This is the rear shell of a drone's camera head. Origin at lens height; x left, y rear, z up, in mm.

- A front plate closes it at y = -15, with M2 threads at x/z -8.5/-21.5, 30.5/-21.5, -25.5/28.5, 19.5/28.5 and 2.1 pin holes at -25.5/22, 19.5/22.5. Its front must stay free of these screws.
- Zoom camera: x -3 to 27, y to 23.5, z -20 to 15.5; its foot, x 2 to 22.5, goes down to -23.5.
- Thermal camera: 21 cube round (-23.5, 5.5, 0), foot down to -19.5.
- M2 threads underneath them at x/y 12/20, 20/-1, -23.5/7, -18.5/21.
- Gyro board, inside on the back wall: M2 threads at x/z -17/24, 11/24.
- Tilt axis: y = -3, z = 1.8. Motor face at x = 39, four M2.5 on a 17 circle, 8.8 pilot. Journal flange at x = -40, 20.94 spigot, three M2 on a 26 circle.
- From 20° up to 90° down, nothing may reach 40 behind the tilt axis.
- Balance must be adjustable.
- Cameras give off 4 W. IP54; 150 a year.

Motor and journal sit on opposite walls and must share one axis, and 4 W have to leave a sealed box. Aluminium serves both. The case is milled from 6061-T6 and anodised.

One pocket, open to the front, takes both cameras. Its main corners keep a 5 mm radius for the cutter. The outline steps down round the two cameras to save mass. Most walls are 1.5 mm thick. The motor's wall is 2.5 mm, and the journal's wall is 3 mm.

Pillars in the pocket carry the front plate's four screws, which enter from behind through 4.2 mm bores, so the front stays clear. Two pressed 2 mm pins locate the plate.

The back wall ends at y = 26. A rail on it stands 4 mm proud, with seven blind M2 threads 7 mm apart. Trim weights can be moved sideways along them, and blind holes keep the case tight there. The six screws of the cameras and the gyro board pass right through the walls, so their heads must be bedded in sealant.

The part in FreeCAD (millimetres):

```python
"""Head case."""

import math
import FreeCAD as App
import Part
from FreeCAD import Vector

ROTOR_BOLTS = 17
WEB = 2.5
WIRE_HOLE = 9
PIN_PRESS = 0.02  # what a reamed hole is under the m6 pin that is pressed in
HEAD_LEFT = -40
HEAD_RIGHT = 39
HEAD_TOP = 32
HEAD_BOTTOM = -25
HEAD_SPLIT = -15
HEAD_BACK = 26
HEAD_WALL = 1.5
AXIS_Y, AXIS_Z, HEAD_EDGE = -3, 1.8, 0.7  # where the tilt axis passes; the chamfer round the case's back
TRIM_RAIL, TRIM_X, TRIM_PITCH, TRIM_HOLES, TRIM_TAPPED = (50, 4, 7), -5, 7, 7, 3.6  # a row of blind threads along the head's back
CREST, SHOULDER, KEEL, CHEEK, CHIN = (-29, 23), 21, (-12, 34), 17, -21
WINDOW_X = 12
LENS_X = -23.5
FACE_GRIP = 6
FACE_SPOTS, FACE_PINS, FACE_PIN = ((-8.5, -21.5), (30.5, -21.5), (-25.5, 28.5), (19.5, 28.5)), ((-25.5, 22), (19.5, 22.5)), (2, 6)
PIN_DEPTH = FACE_PIN[1] / 2 + 0.5
TRUNNION_SPIGOT = 21
TRUNNION_BOLTS = 26
ZOOM_SCREWS, THERMAL_SCREWS = ((WINDOW_X, 20), (WINDOW_X + 8, -1)), ((LENS_X, 7), (-18.5, 21))
GYRO_Z, GYRO_PITCH = 24, 28
UP, AHEAD, ASTERN, LEFT = Vector(0, 0, 1), Vector(0, -1, 0), Vector(0, 1, 0), Vector(1, 0, 0)


def circle(centre, diameter, count, start=0):
    """Points on a circle round the tilt axis."""
    angles = [math.radians(start + 360 * k / count) for k in range(count)]
    return [centre + Vector(0, math.cos(a), math.sin(a)) * (diameter / 2) for a in angles]


def holes(mouths, way, diameter, depth):
    """Cylinders that run that way from their mouths."""
    return [Part.makeCylinder(diameter / 2, depth, mouth, way) for mouth in mouths]


def lead_in(mouth, way, bore, width=0.4):
    return Part.makeCone(bore / 2 + width, bore / 2 - width, 2 * width, mouth, way)


def outline(corners, y):
    """A face through the corners (x, z) or (x, z, radius)."""
    points = [Vector(corner[0], y, corner[1]) for corner in corners]
    bends = []
    for i, (x, z, *radius) in enumerate(corners):
        corner = points[i]
        if not radius:
            bends.append([corner])
            continue
        r = radius[0]
        before = (points[i - 1] - corner).normalize()
        after = (points[(i + 1) % len(points)] - corner).normalize()
        inward = (before + after).normalize()
        half = before.getAngle(after) / 2
        reach = r / math.tan(half)
        bends.append([corner + before * reach, corner + inward * (r / math.sin(half) - r), corner + after * reach])
    edges = []
    for i, bend in enumerate(bends):
        edges.append(Part.LineSegment(bends[i - 1][-1], bend[0]).toShape())
        if len(bend) == 3:
            edges.append(Part.Arc(*bend).toShape())
    return Part.Face(Part.Wire(edges))


ROTOR = Vector(HEAD_RIGHT - WEB, AXIS_Y, AXIS_Z)
FACE_SCREWS = [Vector(x, HEAD_SPLIT + FACE_GRIP, z) for x, z in FACE_SPOTS]
FACE_PIN_HOLES = [Vector(x, HEAD_SPLIT, z) for x, z in FACE_PINS]
TRUNNION = Vector(HEAD_LEFT, AXIS_Y, AXIS_Z)
CAMERA_SCREWS = [Vector(x, y, HEAD_BOTTOM) for x, y in ZOOM_SCREWS] + [Vector(x, y, CHIN) for x, y in THERMAL_SCREWS]
TRIM_THREADS = [Vector(TRIM_X + (k - TRIM_HOLES // 2) * TRIM_PITCH, HEAD_BACK + TRIM_RAIL[1], AXIS_Z) for k in range(TRIM_HOLES)]
GYRO_SCREWS = [Vector(sum(CREST) / 2 + side * GYRO_PITCH / 2, HEAD_BACK, GYRO_Z) for side in (1, -1)]


def head_corners():
    """The head seen from the front (x, z)."""
    return [(CREST[0], HEAD_TOP), (CREST[0], CHEEK), (HEAD_LEFT, CHEEK, 2), (HEAD_LEFT, CHIN, 5), (KEEL[0], CHIN), (KEEL[0], HEAD_BOTTOM), (KEEL[1], HEAD_BOTTOM),
            (KEEL[1], CHIN), (HEAD_RIGHT, CHIN), (HEAD_RIGHT, SHOULDER), (CREST[1], SHOULDER), (CREST[1], HEAD_TOP)]


def head_room():
    """The pocket in the head, which leaves a pillar at each of the face's screws."""
    w, left, right = HEAD_WALL, HEAD_LEFT + 3, HEAD_RIGHT - WEB
    return [(-22, HEAD_TOP - w, 5), (-22, CHEEK - w), (left, CHEEK - w, 5), (left, CHIN + w, 5), (-12, CHIN + w, 5), (-9, -16.5, 2), (-5.5, -16.5), (-5.5, HEAD_BOTTOM + w, 5),
            (27.5, HEAD_BOTTOM + w, 5), (27.5, -17), (right, -17, 5), (right, SHOULDER - w, 5), (16, SHOULDER - w), (16, HEAD_TOP - w, 5)]


case = outline(head_corners(), HEAD_BACK).extrude(AHEAD * (HEAD_BACK - HEAD_SPLIT))
case = case.makeChamfer(HEAD_EDGE, [e for e in case.Edges if e.CenterOfMass.y > HEAD_BACK - 0.01])

length, proud, height = TRIM_RAIL
r = height / 2
start, end = TRIM_X - length / 2, TRIM_X + length / 2
top_start, top_end = Vector(start + r, HEAD_BACK, AXIS_Z + r), Vector(end - r, HEAD_BACK, AXIS_Z + r)
low_start, low_end = Vector(start + r, HEAD_BACK, AXIS_Z - r), Vector(end - r, HEAD_BACK, AXIS_Z - r)
rail = Part.Wire([
    Part.LineSegment(top_start, top_end).toShape(),
    Part.Arc(top_end, Vector(end, HEAD_BACK, AXIS_Z), low_end).toShape(),
    Part.LineSegment(low_end, low_start).toShape(),
    Part.Arc(low_start, Vector(start, HEAD_BACK, AXIS_Z), top_start).toShape(),
])
case = case.fuse(Part.Face(rail).extrude(ASTERN * proud)).removeSplitter()
case = case.cut(holes(TRIM_THREADS, AHEAD, 2, TRIM_TAPPED))
case = case.cut(holes(TRIM_THREADS, AHEAD, 1.6, TRIM_TAPPED + 0.7))

# The pocket for the cameras keeps the cutter's corner radii
case = case.cut(outline(head_room(), HEAD_BACK - HEAD_WALL).extrude(AHEAD * (HEAD_BACK - HEAD_SPLIT)))

# Screw holes and the hole for the pilot in the web that a gimbal motor's bell stands on
case = case.cut(holes(circle(ROTOR, ROTOR_BOLTS, 4, 45), LEFT, 2.8, WEB))
case = case.cut(holes([ROTOR], LEFT, WIRE_HOLE, WEB))

case = case.cut(holes([TRUNNION], LEFT, TRUNNION_SPIGOT, 4))
case = case.cut(lead_in(TRUNNION, LEFT, TRUNNION_SPIGOT, 0.3))
case = case.cut(holes(circle(TRUNNION, TRUNNION_BOLTS, 3), LEFT, 2, 5))
case = case.cut(holes(FACE_PIN_HOLES, ASTERN, FACE_PIN[0] - PIN_PRESS, PIN_DEPTH))
case = case.cut(holes(FACE_SCREWS, AHEAD, 2.2, FACE_GRIP))
case = case.cut(holes(FACE_SCREWS, ASTERN, 4.2, HEAD_BACK - HEAD_SPLIT))
case = case.cut(holes(CAMERA_SCREWS, UP, 2.2, HEAD_WALL))
case = case.cut(holes(GYRO_SCREWS, AHEAD, 2.2, HEAD_WALL))

result = case
Part.show(result)
```
